Inside the handle of an electric fly swatter, a low-voltage board 20 mm wide lies 3.8 mm above another board whose solder joints carry 3,000 V, and something must keep the two apart, 100,000 times a year. Measured down from the upper board's top end, the stretch from 10 to 55 mm must be covered; a screw head on its back ends at 5.9 mm, a pair of 1.4 mm ribs stands at 26.5 mm and another pair begins at 57.8 mm, all ribs lying more than 10.4 mm from the centre line. The grid's two 3,000 V leads are soldered to the lower board 22.5 mm down, 10 mm to either side of that line. The handle is 29 mm wide inside at this level, dry, and assembled by hand.

Air alone would do until a joint stands tall or the boards are pressed together, so a solid layer goes between them. Polyester film 0.25 mm thick withstands well over 3,000 V and takes little of the 3.8 mm. It is self-adhesive and sticks to the back of the upper board, so it needs no fixing.

The sheet is 26 mm wide, 3 mm more than the board on each side, except at its notches. Elsewhere a spark would have to go round that edge to reach the board. It runs from 7.5 to 57.5 mm below the board's top end: past the stretch to be covered at both ends, but clear of the screw head and of the lower ribs.

The upper ribs fall within its length. Two notches, 3 mm high and reaching in to 10.3 mm from the centre line, let them pass. There the sheet passes the board's edge by only 0.3 mm, and the joints of the grid's leads lie 2.5 mm from the notches, so a tall one could spark through. Those two joints must be trimmed to 1 mm high: that leaves 2.8 mm of air, and 3,000 V jumps only about 2 mm even from a sharp point. The outline is cut on a steel-rule die, and its corners are rounded to suit.

The part in FreeCAD (millimetres):

```python
"""Insulator. Self-adhesive polyester film on the back of the lamp board, the upper one, notched for two ribs.

y points up the handle from its folding pivot; the upper board's top end is at y = -31.5.
"""

import FreeCAD as App
import Part
from FreeCAD import Vector

PLAY = 0.2
TRIGGER_Y = -160
RETURN_PITCH = 40
POSTS = (TRIGGER_Y + RETURN_PITCH / 2, TRIGGER_Y - RETURN_PITCH / 2)
SHEET_W, SHEET_T, SHEET_TOP, SHEET_END = 26, 0.25, -39, -89  # insulates the lamp board from the 3 kV joints
RIB_X = 10.5
BOARD_RIBS = (-58, -90, -120, POSTS[0])


def rounded_plate(x, y, width, length, radius):
    """Plate of the sheet's thickness, centred on x, y, with rounded corners."""
    plate = Part.makeBox(width, length, SHEET_T, Vector(x - width / 2, y - length / 2, 0))
    corners = [e for e in plate.Edges if abs(e.tangentAt(e.FirstParameter).z) > 0.9]
    return plate.makeFillet(radius, corners)


notches = [
    rounded_plate(x, BOARD_RIBS[0], SHEET_W - 2 * (RIB_X - PLAY), 3, 0.5)
    for x in (-SHEET_W / 2, SHEET_W / 2)
]

sheet = rounded_plate(0, (SHEET_TOP + SHEET_END) / 2, SHEET_W, SHEET_TOP - SHEET_END, 1)
for notch in notches:
    sheet = sheet.cut(notch)

result = sheet
Part.show(result)
```
